- Function: carries a rubber tread on a belt and turns a shaft with it, up to 10,000 rpm. Changed by hand with at most 50 N; stays on against 5 N.
- Datum: the small end of the shaft's cone, z = 0, outward positive; mm.
- Shaft: 6 across to z = -10.8, tapering to 5.8 at z = -0.7, then a cone of 30° a side to a 5 neck, which ends at z = 5.2.
- On the shaft: a drive pin, 2 across and 10 long, at z = -13.2; an O-ring, 6 across and 1.5 thick, at z = 3, in a groove 3 across and 2.4 wide, which ends at z = 3.75.
- Surroundings: a bearing's face at z = -18.8; a bore of at least 11.2 from there to the housing's end at z = -12.1.
- Tread: 100 in circumference, 5 wide, centred at z = 12.3, moulded onto this part.
- Load: 10 N sideways on the tread.
- It must enter a gap 40 wide. 20,000 a year.

The wheel has to run true yet come off without tools, so it seats on the shaft's cone and an O-ring holds it there. The throat is 5.1 mm across and squeezes the ring from 1.5 to 1.05 mm, or 30%. Behind it a 5.6 mm chamber lets the ring relax to 13%, and the step between them is the catch. Fitting and pulling forces need a test.

Two slots, 2.2 mm wide, take the drive pin. The stem's end is cut to ramps that rise 3.6 mm in a quarter turn and lead the pin into the slots from any position.

It is moulded in ABS, with two slides for the tread's groove and two core pins meeting in the throat. The stem is 9.1 mm across at its end and 9.6 mm at the disc, which clears the housing and leaves 1.45 to 1.77 mm of wall behind the bore's lead-in. Its bore follows the shaft's taper, which also serves as draft.

The disc is 28.2 mm across and 10 mm thick, cored from outside to a 2 mm floor. A groove 26 mm across and 5 mm wide locks the tread sideways.

The part in FreeCAD (millimetres):

```python
"""Wheel, drawn outward from its stem's end, which is 18.2 below the datum. The heights among the constants put the datum at 194.8."""

from math import atan2, cos, hypot, radians, sin, tan

import FreeCAD as App
import Part
from FreeCAD import Vector

PLAY = 0.1
NECK_D, NECK_Z, CONE = 5, 194.8, tan(radians(30))  # the wheel seats on the cone under the shaft's neck
TAPER_D = 5.8
PIN_D = 2
STEM_Z, STEM_D, SLOT_TOP = 176.6, 9.6, 186.9
RAMP = 3.6  # rise in a quarter turn of the ramps that lead the drive pin into the slots
DISC_Z, DISC_D, DISC_FLAT, DISC_T, DISC_LAND = 202.1, 28.2, 20, 10, 0.6
TYRE_W = 5
TYRE_Z = DISC_Z + (DISC_T - TYRE_W) / 2
GROOVE_D, WHEEL_WALL, WHEEL_BORE, WHEEL_MOUTH = 26, 2, TAPER_D + PLAY, 6.22
THROAT_D, THROAT_TOP, CHAMBER_D = NECK_D + PLAY, 196.7, 5.6  # the O-ring is squeezed by 30% in the throat, by 13% behind it


def lines(*points):
    """Straight edges through these points (x, z) of the XZ plane."""
    return Part.makePolygon([Vector(x, 0, z) for x, z in points]).Edges


def arc(*points):
    """An arc through three points (x, z) of the XZ plane."""
    return [Part.Arc(*(Vector(x, 0, z) for x, z in points)).toShape()]


def helical(corners, lead, turns):
    """A section with these corners (radius, height), swept up a right-hand helix from the +x side."""
    helix = Part.makeHelix(lead, lead * turns, corners[0][0])
    section = Part.Wire(lines(*corners, corners[0]))
    return Part.Wire(helix).makePipeShell([section], True, True)


def cone_z(d):
    """Where the wheel's conical seat is d across."""
    return NECK_Z - (d - NECK_D) / 2 / CONE


low, top, catch = DISC_Z - STEM_Z, DISC_Z + DISC_T - STEM_Z, THROAT_TOP - STEM_Z
under, over, slot = TYRE_Z - STEM_Z, TYRE_Z + TYRE_W - STEM_Z, SLOT_TOP - STEM_Z
stem, rim, flat, groove = STEM_D / 2, DISC_D / 2, DISC_FLAT / 2, GROOVE_D / 2
mouth, bore, throat, chamber = WHEEL_MOUTH / 2, WHEEL_BORE / 2, THROAT_D / 2, CHAMBER_D / 2
root, pocket = (stem, low), (flat - 2 * PLAY, low + WHEEL_WALL)

# the disc's rounded shoulders leave its flats tangentially; (mid_r, mid_z) is halfway round, from the edge of the flat
width, drop = rim - flat, under - DISC_LAND - low
shoulder, half = hypot(width, drop) ** 2 / (2 * drop), atan2(drop, width)
mid_r, mid_z = shoulder * sin(half), shoulder * (1 - cos(half))

ramp = helical([(throat, -RAMP - 1), (stem, -RAMP - 1), (stem, 0), (throat, 0)], 4 * RAMP, 0.25)
ramps = [ramp.mirror(Vector(0, 0, 0), Vector(0, 1, 0)), ramp]

outline = (
    lines((throat, catch), *((r, cone_z(2 * r) - STEM_Z) for r in (throat, bore)), (mouth, 1.5), (mouth + 0.3, 0),
          (stem - 0.25, 0), root, (flat, low))
    + arc((flat, low), (flat + mid_r, low + mid_z), (rim, under - DISC_LAND))
    + lines((rim, under - DISC_LAND), (rim, under), (groove, under), (groove, over), (rim, over), (rim, over + DISC_LAND))
    + arc((rim, over + DISC_LAND), (flat + mid_r, top - mid_z), (flat, top))
    # the disc and the chamber behind the throat are cored out from the far side
    + lines((flat, top), pocket, (chamber + PLAY, pocket[1]), (chamber, catch + chamber - throat), (throat, catch))
)
wheel = Part.Face(Part.Wire(outline)).revolve(Vector(0, 0, 0), Vector(0, 0, 1), 360)

corners = [
    e for e in wheel.Edges
    if isinstance(e.Curve, Part.Circle)
    and any(hypot(e.Curve.Radius - r, e.Curve.Center.z - z) < 0.01 for r, z in (root, pocket))
]
wheel = wheel.makeFillet(0.6, corners)

pin_r = PIN_D / 2 + PLAY
pin_z = slot - pin_r
pin_slot = Part.Face(Part.Wire(
    lines((-pin_r, pin_z), (-pin_r, -pin_r), (pin_r, -pin_r), (pin_r, pin_z))
    + arc((pin_r, pin_z), (0, slot), (-pin_r, pin_z))
))
pin_slot.translate(Vector(0, -STEM_D, 0))
wheel = wheel.cut(pin_slot.extrude(Vector(0, 2 * STEM_D, 0))).removeSplitter()

wheel = wheel.cut(ramps).removeSplitter()
wheel = wheel.cut([r.rotated(Vector(0, 0, 0), Vector(0, 0, 1), 180) for r in ramps]).removeSplitter()

result = wheel
Part.show(result)
```
